The lifting deck of a transport vehicle is a 10 mm steel plate, and this part stiffens it crosswise near each end. It stands on edge under the plate, whose underside is the datum. Two lengthwise ribs, 6 mm thick, cross it 85 mm to either side of its middle; they have slots 19.1 mm deep, open toward the plate. A sheet apron closes the deck's sides, 388 mm apart inside. With the deck lowered, stop screws stand under both crossings, 41 mm below the datum. In the worst case a stand rests along the part with 3.3 kN, centred 80 mm to one side. We need 400 a year.

The ends are the weak places: beyond the lengthwise ribs the part overhangs by 109 mm. The load averages 3,300 / 388 = 8.5 N/mm, but 80 mm off centre it comes to about 17 N/mm there, and the moment is 17 x 109² / 2 = 101 N m.

A flat strip of 6 mm S235, laser cut, welds straight to the plate. It is 38 mm deep, which ends 3 mm above the stop screws. Slots from the lower edge, 6.2 mm wide and 19.1 mm deep, let it half-lap with the lengthwise ribs, so both kinds reach the plate and locate each other before welding.

The slot leaves 18.9 mm of height, just where the moment is greatest. Alone that would give 101,000 / 357 = 283 MPa, above the steel's 235 MPa, but a 60 mm strip of the plate, welded on, brings it to 101,000 / 1,310 = 77 MPa. The length of 387.8 mm leaves 0.1 mm to the apron at each end.

The part in FreeCAD (millimetres):

```python
"""Deck cross rib, drawn lying flat: y is its height, and its upper edge, at y = 0, meets the plate's underside."""

import FreeCAD as App
import Part
from FreeCAD import Vector

SKIN = 2
SLIP = 0.2  # play of the slots, and of the length inside the apron
PAD_W = 392
PLATE = 6  # thickness of this rib and of the lengthwise ones
DECK_RIB_H = 38
DECK_RIB_Y = 85
length = PAD_W
crossing = DECK_RIB_Y
slot_z = -DECK_RIB_H

rib_l = length - 2 * SKIN - SLIP
slot_w = PLATE + SLIP
slot_h = DECK_RIB_H + SLIP

rib = Part.makeBox(rib_l, DECK_RIB_H, PLATE, Vector(-rib_l / 2, -DECK_RIB_H, -PLATE / 2))
for x in (-crossing, crossing):
    slot = Part.makeBox(slot_w, slot_h, 2 * PLATE, Vector(x - slot_w / 2, slot_z - slot_h / 2, -PLATE))
    rib = rib.cut(slot)

result = rib
Part.show(result)
```
